Road wheels, idlers and return rollers of a tracked robot all run in pairs, one wheel at each end of a short turning axle. One axle must serve all of them, so 1,440 are needed a year.

From the axle's middle, the same on both sides:

- a sealed 6203 bearing, 17 mm bore, between 6 and 18 mm; its inner ring turns under load;
- a wheel hub with a 17 mm bore, from 18 mm to a shoulder at 47 mm. An M8 × 25 countersunk screw, its head flush at 55.5 mm, must draw the hub hard against the bearing;
- the middle of the wheel's tread at 40 mm.

The worst load is at the idler when the drive pulls at its peak: 3.7 kN, or 1.85 kN a wheel. Hubs must come off in the field. Mud and water.

Each wheel overhangs its bearing's middle by 28 mm, so 1,850 N gives 52 N m. On a 17 mm section that is 107 MPa, reversing every turn. C45 carries this, where plain mild steel would leave less margin against fatigue.

The inner rings turn under the load and would creep if loose, so their seats are 17.006 mm for a light press. Outside them the axle drops to 16.95 mm, and the hubs slide on by hand. A 22 mm collar, 12 mm wide, sits between the inner rings.

I stop the axle at 46 mm, 1 mm short of the hub's shoulder. The end screw therefore clamps hub, inner ring and collar together and doesn't bottom on the axle. The M8 holes are threaded 19 mm deep, and the screw fills 15.5 mm of that. Both ends are alike, so one turning program does each in a collet. The steel is blackened, which leaves the fits as turned.

The model, in CadQuery:

```python
"""Axle."""

import cadquery as cq

AXLE_D, AXLE_HALF, COLLAR_HALF = 17, 46, 6
SEAT_HALF = 18
COARSE = {3: 0.5, 4: 0.7, 5: 0.8, 6: 1, 8: 1.25, 10: 1.5, 12: 1.75}


def turned(outline):
    """Revolve a half section in the XZ plane, from (radius, z) points, about Z."""
    return cq.Workplane("XZ").polyline(outline).close().revolve(360, (0, 0), (0, 1))


def tap_hole(d, thread, drilled):
    """The room of a blind tapped hole that goes down from z = 0."""
    core = round(d - COARSE[d] + 0.01, 1) / 2
    return turned([(0, 0), (d / 2, 0), (d / 2, -thread), (core, -thread), (core, -drilled), (0, -drilled - 0.6 * core)])


K5, SLIP = 0.003, 0.025  # on the radius: a bearing's seat, and what a hub slides over
AXLE_END = [(0, AXLE_HALF), (AXLE_D / 2 - SLIP - 0.7, AXLE_HALF), (AXLE_D / 2 - SLIP, AXLE_HALF - 0.7), (AXLE_D / 2 - SLIP, SEAT_HALF + 0.5),
            (AXLE_D / 2 + K5, SEAT_HALF), (AXLE_D / 2 + K5, COLLAR_HALF), (11, COLLAR_HALF)]
AXLE = AXLE_END + [(r, -z) for r, z in reversed(AXLE_END)]
END_TAP = (8, 19, 23)  # M8: thread, drilled

hole = tap_hole(*END_TAP).translate((0, 0, AXLE_HALF))
axle = turned(AXLE).cut(hole).cut(hole.mirror("XY"))

result = axle
```
